A crank and rod work inside a figure's upper arm, between a steel back plate and a flat stainless cover of 0.76 mm. The two stand 70 mm apart on pillars. Design the wall that closes the edge between them; it is joined to the cover and comes off with it.

From the crankshaft's axis, x toward the shoulder's end and y up, the cover's outline is: an arc of 74 mm radius about the axis; from its top a tangent to (-159, 50), then level to (-321, 50); from its bottom a tangent to (-351, -37). The end between those last two points belongs to another guard, so leave it open. The crank and its rod end sweep 61 mm round the axis. The rod is 16 mm thick, and at x = -159 its upper side rises to y = 47.

A jacket sleeve lies on the outside and must find no edge to catch on. Flour and damp. No finger may get in. 400 a year.

The wall follows a given outline, so what is left to choose is how to make it in few steps and how it meets the back plate. I use one strip of 0.76 mm stainless 304, the same as the cover, so that the two weld evenly. It is about 910 mm long when flat.

The only fold is at (-159, 50), and it is slight, about 9 degrees. The shoulder is rolled to 74 mm, and the rest stays straight. With no joint on the way round, the sleeve slides over it.

The metal lies inside the outline, flush with the cover's edge. That leaves a radius of 73.2 mm inside, 12 mm clear of the crank's sweep. The rod comes closer, under the fold: there the wall's inside lies at 50 - 0.76 = 49.2 mm, only 2 mm above it.

The strip is 69.5 mm wide, half a millimetre less than the pillars. So the cover pulls down on its pillars and never on the thin edge of the strip, and the gap left at the back plate is far too small for a finger.

CAD program (CadQuery, mm):

```python
"""Arm rim. The crankshaft's axis lies at x = 387, y = 61. z = 0 is the cover's inner face, and z runs toward the back plate."""

import math
import cadquery as cq

G22 = 0.76
SHOULDER_T = 387
SHOULDER_S = 61

SHEET_R = 1
DRUM_R, ARM_END, ARM_TOP, ARM_KINK, ARM_BOTTOM, PILLAR_LENGTH = 74, 66, 111, 228, 24, 70
ARM_NOSE = 36


def drum_tangent(t, s, side):
    """The angle at which a line from that point touches the shoulder's drum."""
    t, s = t - SHOULDER_T, s - SHOULDER_S
    return math.atan2(s, t) + side * math.acos(DRUM_R / math.hypot(t, s))


def on_drum(angle, radius):
    """The point at that angle and radius about the shoulder."""
    return SHOULDER_T + radius * math.cos(angle), SHOULDER_S + radius * math.sin(angle)


top, bottom = drum_tangent(ARM_KINK, ARM_TOP, -1), drum_tangent(ARM_NOSE, ARM_BOTTOM, 1)
deep = PILLAR_LENGTH - 0.5
inner_r = DRUM_R - G22

# The inside corners of the sheet at the kink and at the nose
top_t, top_s = on_drum(top, DRUM_R)
slope = math.atan2(top_s - ARM_TOP, top_t - ARM_KINK)
inner_kink = (ARM_KINK + G22 * math.tan(slope / 2), ARM_TOP - G22)
inner_nose = (ARM_NOSE - G22 * math.cos(bottom), ARM_BOTTOM - G22 * math.sin(bottom))

result = (
    cq.Workplane("XY")
    .moveTo(ARM_END, ARM_TOP)
    .lineTo(ARM_KINK, ARM_TOP)
    .lineTo(top_t, top_s)
    .threePointArc((SHOULDER_T + DRUM_R, SHOULDER_S), on_drum(bottom, DRUM_R))
    .lineTo(ARM_NOSE, ARM_BOTTOM)
    .lineTo(*inner_nose)
    .lineTo(*on_drum(bottom, inner_r))
    .threePointArc((SHOULDER_T + inner_r, SHOULDER_S), on_drum(top, inner_r))
    .lineTo(*inner_kink)
    .lineTo(ARM_END, ARM_TOP - G22)
    .close()
    .extrude(deep)
    # The bend at the kink
    .edges(cq.selectors.NearestToPointSelector((ARM_KINK, ARM_TOP, deep / 2)))
    .fillet(SHEET_R)
    .edges(cq.selectors.NearestToPointSelector((*inner_kink, deep / 2)))
    .fillet(SHEET_R + G22)
)
```
